A drone's telemetry aerial has a hinged foot and won't stay upright by itself. We need a support for it, ten a year.

Datum: the deck's top, on the aerial's axis. The aerial is 7.4 mm thick and ends 86 mm up. From 44 to 75 mm up it wears a sleeve that makes it 8 mm thick. It will be held to your part by one 2.5 mm cable tie, 38 mm up. The deck has a 3.2 mm hole 7.7 mm to one side of the axis and 7 mm back from it, with room for a nut below.

The aerial weighs 8 g and shakes with the rotors. If the craft tips over or is set down upside down, the aerial's tip shouldn't be the first thing to hit. Metal near the aerial would disturb it.

Metal is ruled out beside an aerial, so the mast is sintered PA12: a plain L, with an upright strip 8 mm wide and 3 mm thick and a foot of the same thickness. It is printed on its edge. Each layer then contains the whole L, and bending at the corner doesn't pull layers apart; a 1.5 mm fillet eases that corner.

The strip is 105 mm tall and ends 19 mm above the aerial's tip, so it meets the ground first.

One edge touches the aerial, which the tie pulls against it. From 43 mm upwards that edge is cut back by 0.5 mm, since the sleeve is 0.3 mm thicker on each side and would otherwise push the aerial out of line. A single 3.2 mm hole in the foot takes an M3 screw through the deck.

The model, in build123d:

```python
"""Aerial mast. The red strip that keeps the aerial upright.
The origin is on the deck's top, in the middle of the strip; the aerial's axis is 7.7 mm from it, towards -x."""

from build123d import *

UP = (Align.CENTER, Align.CENTER, Align.MIN)
BOARD_T = 1.6
M3_CLEAR = 3.2
DECK_Z = 145
DECK_TOP = DECK_Z + BOARD_T
RADIO = (-22, 60, 0, (48, 18, 9), (-19,))
AERIAL_X = 10.5
AERIAL_D = 7.4
SLEEVE_Z = 191
MAST_W = 8
MAST_T = 3
MAST_H = 105
MAST_FOOT = 10
MAST_X = AERIAL_X + AERIAL_D / 2 + MAST_W / 2
MAST_BOLT = (MAST_X, RADIO[1] - MAST_FOOT + 3)

with BuildPart() as mast:
    with BuildSketch(Plane.YZ) as side:
        with BuildLine():
            Polyline((-MAST_FOOT - 1, 0), (MAST_T / 2, 0), (MAST_T / 2, MAST_H), (-MAST_T / 2, MAST_H), (-MAST_T / 2, MAST_T), (-MAST_FOOT - 1, MAST_T), close=True)
        make_face()
        fillet(side.vertices().group_by(Axis.Y)[1].sort_by(Axis.X)[-1], 1.5)
    extrude(amount=MAST_W / 2, both=True)
    with Locations((0, MAST_BOLT[1] - RADIO[1])):
        Hole(M3_CLEAR / 2)
    with Locations((-MAST_W / 2, 0, SLEEVE_Z - DECK_TOP - 1)):  # room for the aerial's sleeve
        Box(1, 2 * MAST_T, MAST_H, align=UP, mode=Mode.SUBTRACT)

result = mast.part
```
